Guides one rod of a telescopic shaft that turns a robot's tool. The shaft lengthens and shortens at every pick, directly above unpacked food, so oil and grease are out.

- Rod: Ø14, ground, hardened stainless steel. Both its ends carry larger pieces that are bonded on, so a worn bush has to come off sideways.
- Housing: bore Ø18, 26.5 deep, between a lip and a cover plate that both have a Ø15 hole for the rod.
- Load: a jammed tool puts 58 Nm on two rods 32 apart, about 1.8 kN on one bush.
- Play on the rod adds to the tool's angular error and should stay below 0.1 mm.
- Up to 35 °C, wiped wet.
- 600 a year.

A dry bush over food calls for a plastic that lubricates itself. PTFE-filled acetal does, takes up little water, and turns cleanly to close sizes. For 600 a year that is simpler than a mould, whose shrinkage would spoil the bore.

The bore is Ø14.03, for 0.03 of play on the rod. The outside is Ø17.98 and slips into its seat by hand. Bore and outside are turned in one chucking, so the wall of about 2 mm is even. The length of 26.4 uses the whole seat with 0.1 to spare. At 1.8 kN the bush bears 1,800 / (14 × 26.4) = 5 MPa.

A slit 1.5 wide runs the full length. With the cover plate off, the bush slides out along the rod, is sprung open and comes off sideways, so the rod's bonded ends stay as they are. In its seat the housing holds it closed. All round edges are chamfered 0.5.

CAD program (CadQuery, mm):

```python
"""Slide bush."""

import cadquery as cq

SLIP = 0.02
EDGE = 0.5
SLIDER_L = 30
ROD_D = 14
SLIDE_BUSH_D, SLIDE_PLAY, SLIDE_SLIT = 18, 0.03, 1.5  # slit, so that it springs off its rod for a change
SLIDE_LIP = 2
SLIDE_END_PLAY = 0.1
KEEPER_T = 1.5

BUSH_SEAT_DEEP = SLIDER_L - KEEPER_T - SLIDE_LIP
SLIDE_BUSH_L = BUSH_SEAT_DEEP - SLIDE_END_PLAY

slit = (
    cq.Workplane("XY")
    .box(SLIDE_BUSH_D, SLIDE_SLIT, SLIDE_BUSH_L, centered=(False, True, False))
    .translate((-SLIDE_BUSH_D, 0, 0))
)

bush = (
    cq.Workplane("XY")
    .circle((SLIDE_BUSH_D - SLIP) / 2)
    .circle((ROD_D + SLIDE_PLAY) / 2)
    .extrude(SLIDE_BUSH_L)
    .edges("%CIRCLE")
    .chamfer(EDGE)
    .cut(slit)
)

result = bush
```
